Four lengthwise runs stiffen a belt transfer line 6,300 mm long; I want them made of one repeated piece. Two runs lie on the outer faces of the legs, and two hang under the ends of the cross members.

Measured from the line's end, the leg rows stand at 100, 1,040, 2,100, 4,240, 5,350 and 6,200 mm. All neighbours are 60 mm square tube. The upper runs also carry cross ties for lifting stops at 1,204, 2,499, 3,794 and 5,089 mm; each tie puts up to 365 N on each run. Sag under that should stay below 2 mm.

The frame is never taken apart. Yearly need: 160 pieces.

A run of 6,300 mm is longer than the usual 6 m bar, so I halve it: two pieces of 3,150 mm, butted and welded end to end. Both halves are the same, which gives one saw setting for all four runs.

The longest bay is 2,140 mm, with two ties in it. The moment is about 160 N m. With 60 x 60 x 3 tube in S235 (about 11,700 mm³) that is 14 MPa, and the sag is about 1.1 mm. The joint falls in this bay, so its weld runs all round and takes nearly the same moment.

Square tube of the neighbours' width gives flat faces at legs, cross members and ties. The ends are sawn square, there are no holes, and paint follows welding.

The model, in FreeCAD:

```python
"""Line beam."""

import FreeCAD as App
import Part
from FreeCAD import Vector

FRAME_TUBE = 60
WALL = 3
LINE_SPAN = (-700, 5600)
LINE_STRAND = LINE_SPAN[1] - LINE_SPAN[0]
LENGTH = LINE_STRAND / 2
CORNER_RADIUS = 2 * WALL


def rounded_bar(size, radius, length):
    """A square bar along z, centred on the axis, with its long edges rounded."""
    bar = Part.makeBox(size, size, length, Vector(-size / 2, -size / 2, 0))
    long_edges = [e for e in bar.Edges if e.BoundBox.ZLength > length / 2]
    return bar.makeFillet(radius, long_edges)


outer = rounded_bar(FRAME_TUBE, CORNER_RADIUS, LENGTH)
inner = rounded_bar(FRAME_TUBE - 2 * WALL, CORNER_RADIUS - WALL, LENGTH)

result = outer.cut(inner)
Part.show(result)
```
